Two side plates of a hanging spray head turn on the end of a link, and a pin joins them. Measure from the link's middle plane; both sides are alike.

- Link boss: two ball bearings, 25 x 52 x 15, with their outer faces at ±48.
- Spacers 2 mm thick stand between the bearings' inner rings and the side plates.
- Side plates: from 50 to 55, with 25.02 mm holes.
- Caps 46 mm across lie on the plates' outer faces, each with a 9 mm centre hole.
- Plates, spacers and inner rings must turn as one, without play along the pin.
- Worst load: 4 kN across the pin, when the arm strikes its stop.
- Needed: 600 a year, two per machine.

To remove end play, the inner rings need something solid to be clamped against. I turn a shoulder 31 mm across and 66 mm long in the middle of the pin. It ends at ±33, exactly where the bearings begin, and touches only their inner rings.

The journals are 25 mm and run on through bearings, spacers and side plates. The pin is 109 mm long, so each end stops 0.5 mm inside the plate's outer face. When an M8 screw pulls the cap down, it squeezes plate, spacer and ring against the shoulder instead of bottoming on the pin. Each end is tapped 19 mm deep.

Strength is no problem. Each side takes 2 kN with 12 mm between the middles of bearing and plate: 24 N m, or 16 MPa around the threaded hole. C45 bar, turned from both ends, is enough.

The part in CadQuery (millimetres):

```python
"""Pivot pin."""

import cadquery as cq

THREADS = {"M8": (8, 1.25, 6.8)}
PIVOT_BEARING = (25, 52, 15)  # 6205
TOP_BOSS_L = 96
SHOULDER_D = 31
SPACER_T = 2
CHEEK_T = 5
CHEEK_W = TOP_BOSS_L / 2 + SPACER_T
PIN_END = CHEEK_W + CHEEK_T - 0.5  # the cap clamps the cheek, not the pin


def tap(body, face, thread, depth):
    """A tapped hole, drilled three pitches deeper."""
    major, pitch, core = THREADS[thread]
    return body.faces(face).workplane().cboreHole(core, major, depth, depth + 3 * pitch)


def mirrored(half):
    """The outline of a piece that is alike at both ends, from the points of its upper half."""
    return half + [(r, -z) for r, z in reversed(half)]


JOURNAL, PIN_SHOULDER = PIVOT_BEARING[0] / 2, TOP_BOSS_L / 2 - PIVOT_BEARING[2]
PIN_PROFILE = mirrored([(0, PIN_END), (JOURNAL - 0.7, PIN_END), (JOURNAL, PIN_END - 0.7), (JOURNAL, PIN_SHOULDER), (SHOULDER_D / 2, PIN_SHOULDER)])


def make_pivot_pin():
    pin = cq.Workplane("XZ").polyline(PIN_PROFILE).close().revolve(360, (0, 0), (0, 1))
    pin = tap(pin, ">Z", "M8", 19)
    return tap(pin, "<Z", "M8", 19)


result = make_pivot_pin()
```
